Design the top and outer wall of the frame inside the crawler's right rubber track. A flat inner wall, 6.35 thick, is welded under its inboard edge; its outer face lies 65 mm from the track's centre plane.

Datum: sprocket axis; sizes forward and up, in mm.
- Frame: from 152 forward, top at +80, bottom at -66, 130 wide.
- Rollers: M12 bolts at 222 and 498, -52. The walls stand 117.3 apart inside.
- Support stub: M16 bolt at 346, +21.
- Idler: axis at 720, 0; radius 102. It recoils up to 20 aft, and is drawn back 26 to fit the belt. Round it the belt's inside runs at radius 110, and guide lugs sweep 39 to either side.
- Skid on top: M6 at 265, 345 and 425.
- Fitters must reach a spanner hexagon at 536 to 548, +10, and four screws in the inner wall at 471 to 558, +47. A cover, 186 x 84, closes the way in, centred at 502, +21, with M6 at 422 and 582, +23.

The track spring presses with up to 10.4 kN along the frame. 25 a year; wet grit; our brake can't form deep channels.

With the inner wall separate, this piece is an L that needs one bend, which our brake can make. It is laser-cut from 6.35 mm S235. The laser only marks the slot and the window, which are cut out after bending: beside the slot the top is just 23 mm wide, where a 40 mm die needs about 28, and the window's edge lies 8 mm from the bend. Even across the holes at the stub, top and two walls keep over 2,000 mm², so 10.4 kN makes only about 5 MPa in compression; mild steel is enough.

An 84 mm slot, open at the front, lets idler and lugs come up through the top. It leaves 3 mm beside the lugs and ends 615 forward. The wall ends at 788, and its front corners are cut back, so that the top ends at 766. At full recoil the idler's axis stands at 700: a square top corner at 788 would lie 119 mm from it, and the belt runs at 110. The same front 10 mm further forward would still foul the belt: the top's edge at 776 would lie 110.3 mm from the axis at full recoil, and with the idler drawn back to 694 the wall's lower front corner, at 798, -48, would stand 4 mm past the belt's line. Where the front is now, it leaves 6 mm at full recoil, and 2 mm with the idler drawn back. The inner wall's designer is asked to move its front 10 mm aft too, to 788.

The window is 142 x 76 with rounded corners. It takes in the hexagon and all four screws, and stays inside the cover's edge. The holes for the M6 screws of cover and skid are tapped straight into the plate, so no nuts sit inside. Roller and stub bolts get clearance holes of 13 and 17.

CAD program (CadQuery, mm):

```python
"""Right track beam. The origin is the top of its rear end, in the track's centre plane: 152 forward of the sprocket axis and 80 above it. x runs aft, z up.
The constants give x aft from the sprocket axis and z up from the ground, where the axis is at AXLE_Z."""

import cadquery as cq

T6 = 6.35
SIDES = -1, 1
CLEAR = {5: 5.5, 6: 6.6, 8: 9, 10: 11, 12: 13, 16: 17, 20: 21}
AXLE_Z = 145
BELT_IN = 110
BEAM_W, BEAM_FRONT, BEAM_REAR, BEAM_LOW, BEAM_TOP, BEAM_BEND = 130, -788, -152, 79, 225, 6.5  # the front clears the belt at full recoil, and with the idler drawn back
BEAM_IN = BEAM_W / 2 - T6
IDLER_SLOT_W, IDLER_SLOT_END = 84, -615
ROLLER_R = 58
ROLLERS = [(x, AXLE_Z - BELT_IN + ROLLER_R) for x in (-498, -222)]
COVER = (-502, 166)
COVER_SCREW_X = 80
WINDOW_L, WINDOW_H = 142, 76  # the tensioner's hexagon, its locknut and the mounting screws lie behind it
COVER_SCREWS = [(COVER[0] + s * COVER_SCREW_X, COVER[1] + 2) for s in SIDES]
STUB = (-346, 166)
SKID = (-345, BEAM_TOP)
SKID_SCREWS = (-80, 0, 80)


def flank_plane():
    """The track's centre plane, in the constants' x and z."""
    return cq.Workplane("XZ", origin=(-BEAM_REAR, 0, -BEAM_TOP))


def beam_flank(top):
    corners = [(BEAM_REAR, BEAM_LOW), (BEAM_REAR, top), (BEAM_FRONT + 22, top), (BEAM_FRONT + 22, BEAM_TOP - 14), (BEAM_FRONT, BEAM_TOP - 38),
               (BEAM_FRONT, BEAM_LOW + 18), (BEAM_FRONT + 22, BEAM_LOW)]
    flank = flank_plane().polyline(corners).close().extrude(BEAM_W, both=True)
    return flank.edges("|Y").edges("<X or (<Z and (not >X))").fillet(4)


def track_beam():
    """The top and the outer wall of the left beam."""
    w, h = BEAM_W / 2, BEAM_TOP - BEAM_LOW
    bend_out = BEAM_BEND + T6
    beam = (
        cq.Workplane("YZ")
        .moveTo(w, 0)
        .lineTo(-w + bend_out, 0)
        .tangentArcPoint((-bend_out, -bend_out))
        .lineTo(-w, -h)
        .lineTo(-BEAM_IN, -h)
        .lineTo(-BEAM_IN, -T6 - BEAM_BEND)
        .tangentArcPoint((BEAM_BEND, BEAM_BEND))
        .lineTo(w, -T6)
        .close()
        .extrude(BEAM_FRONT - BEAM_REAR)
        .intersect(beam_flank(BEAM_TOP))
    )
    for points, d in (ROLLERS, CLEAR[12]), ([STUB], CLEAR[16]), (COVER_SCREWS, 6):
        beam = beam.cut(flank_plane().pushPoints(points).circle(d / 2).extrude(BEAM_W))

    # the idler and the guide lugs come up through the top
    idler_slot = (
        cq.Workplane("XY")
        .box(2 * (IDLER_SLOT_END - BEAM_FRONT), IDLER_SLOT_W, 2 * T6)
        .edges("|Z")
        .fillet(10)
        .translate((BEAM_FRONT - BEAM_REAR, 0, 0))
    )
    skid_holes = (
        cq.Workplane("XY")
        .pushPoints([(SKID[0] + x - BEAM_REAR, 0) for x in SKID_SCREWS])
        .circle(6 / 2)
        .extrude(-T6)
    )
    window = (
        flank_plane()
        .center(*COVER)
        .rect(WINDOW_L, WINDOW_H)
        .extrude(BEAM_W)
        .edges("|Y")
        .fillet(8)
    )
    return beam.cut(idler_slot).cut(skid_holes).cut(window)


result = track_beam().mirror("XZ")
```
